What carries the belt idler at the tip of a palletizer's beam? Heights are from the beam's face.

- The idler is 28 wide and its middle runs at 23.5. It turns on two 6204 bearings side by side: 20 bore, 14 wide each, inner rings about 28 across at the shoulder.
- The idler's lower flange reaches down to 7.5, with a 40 mm opening.
- One M12 bolt clamps everything to the beam, through a washer 24 across.
- The bolt passes a 25 mm hole in the beam's wall and slides along the beam for tensioning, up to 6.5 mm either way. The part must slide with it and always cover the hole.
- Belt pull on the idler: 1,600 N set, 4,300 N at most.
- Dry, dusty hall; 20 needed yearly.

A standing stub with its bolt through the middle does the whole job, so the part is turned from C45 bar in one piece with a 13 mm bore.

Its foot is 44 across. Shifted 6.5 mm, it still reaches 15.5 mm from the hole's centre, past the hole's 12.5 mm radius. The foot is 5 thick, which leaves 2.5 mm under the turning flange.

A 26 mm collar ends at 9.5 mm and puts the idler's middle at 23.5. It touches only the bearings' inner rings. The 20 mm seat stops 0.3 mm short of the second bearing's face, so the washer clamps the rings and not the bush.

At the collar the belt pulls with a 14 mm lever: 4,300 × 14 / 645 mm³ = 93 MPa in the 20/13 section, well within C45.

The part in CadQuery (millimetres):

```python
"""Idler bush."""

import cadquery as cq

small_wheel_w = 28
axle_d = 20
axle_collar_d = 25
beam_d = 150
y_belt_y = 173.5
bush_d = 44
bush_bore = 13
bush_foot = 5


def make_idler_bush():
    shoulder = y_belt_y - small_wheel_w / 2 - beam_d
    top = shoulder + small_wheel_w - 0.3
    return (
        cq.Workplane("XY")
        .circle(bush_d / 2)
        .extrude(bush_foot)
        .faces(">Z")
        .workplane()
        .circle((axle_collar_d + 1) / 2)
        .extrude(shoulder - bush_foot)
        .faces(">Z")
        .workplane()
        .circle(axle_d / 2)
        .extrude(top - shoulder)
        .faces(">Z")
        .edges()
        .chamfer(0.5)
        .faces(">Z")
        .workplane()
        .hole(bush_bore)
    )


result = make_idler_bush()
```
